On each side of a delivery robot a camera looks out through the body wall. It needs a neat surround that hides the hole's edge and shields the lens from brushing hedges and bags.

What is fixed:
- The wall is flat and 4 mm thick, with a 12.2 mm hole.
- The camera sits behind the wall. Its lens barrel is 12 mm in diameter and tapers toward the front. The tip stands 2 mm out from the wall's outer face.
- The view must not be cut off at the sides.
- No further holes may be made in the wall, and nothing can be reached from inside once the camera is stuck on.

It meets rain, sun and wiping with cleaner. There is no load beyond a knock. The year's need is 4,000 pieces.

The lens tip fixes the thickness. At 2.4 mm the surround stands 0.4 mm beyond it, so a flat object touches plastic before glass, while the view stays wide.

The hole matches the wall at 12.2 mm and opens to 14 mm at the front. That clears the view and gives the mould its draft.

With no screws possible, the piece is bonded by its flat back. It is therefore longer than the lens needs, 22 × 42 mm with round ends, and the lens sits 8 mm below the middle. The sides lean only 8° from upright, which is enough for the mould but not for a strap: over the full 2.4 mm they would move in by just 0.34 mm, a nearly square step that can catch it. The front outer edge therefore has a bevel 2 mm high, at 41° to the wall, which leaves a step of 0.4 mm and still 1.7 mm of flat rim beside the lens. A shallow recess, 14 × 15 mm and 0.5 mm deep, lies above the lens.

I choose black polycarbonate because it takes knocks and throws little stray light at the lens. The whole piece lies in one half of the mould, and the sprue enters the bonded face, where its mark is hidden.

CAD program (CadQuery, mm):

```python
"""Window bezel. The side sensor window."""

import cadquery as cq

WINDOW_SIZE = (22, 42)
CAMERA_D = 12

WINDOW_LENS = -8
BEZEL_T = 2.4
EDGE_BEVEL = 2  # lets a strap slide over the front outer edge

w, h = WINDOW_SIZE
outline = cq.Sketch().rect(w, h).vertices().fillet(w / 2 - 0.2)
camera = cq.Solid.makeCone(
    (CAMERA_D + 0.2) / 2, (CAMERA_D + 2) / 2, BEZEL_T, cq.Vector(0, WINDOW_LENS, 0)
)
recess = cq.Sketch().rect(14, 15).vertices().fillet(5)

bezel = (
    cq.Workplane("XY")
    .placeSketch(outline)
    .extrude(BEZEL_T, taper=8)
    .faces(">Z")
    .edges()
    .chamfer(EDGE_BEVEL)
    .cut(cq.Workplane(obj=camera))
    .cut(
        cq.Workplane("XY", origin=(0, 9.5, BEZEL_T - 0.5))
        .placeSketch(recess)
        .extrude(0.5, taper=-10)
    )
)

result = bezel
```
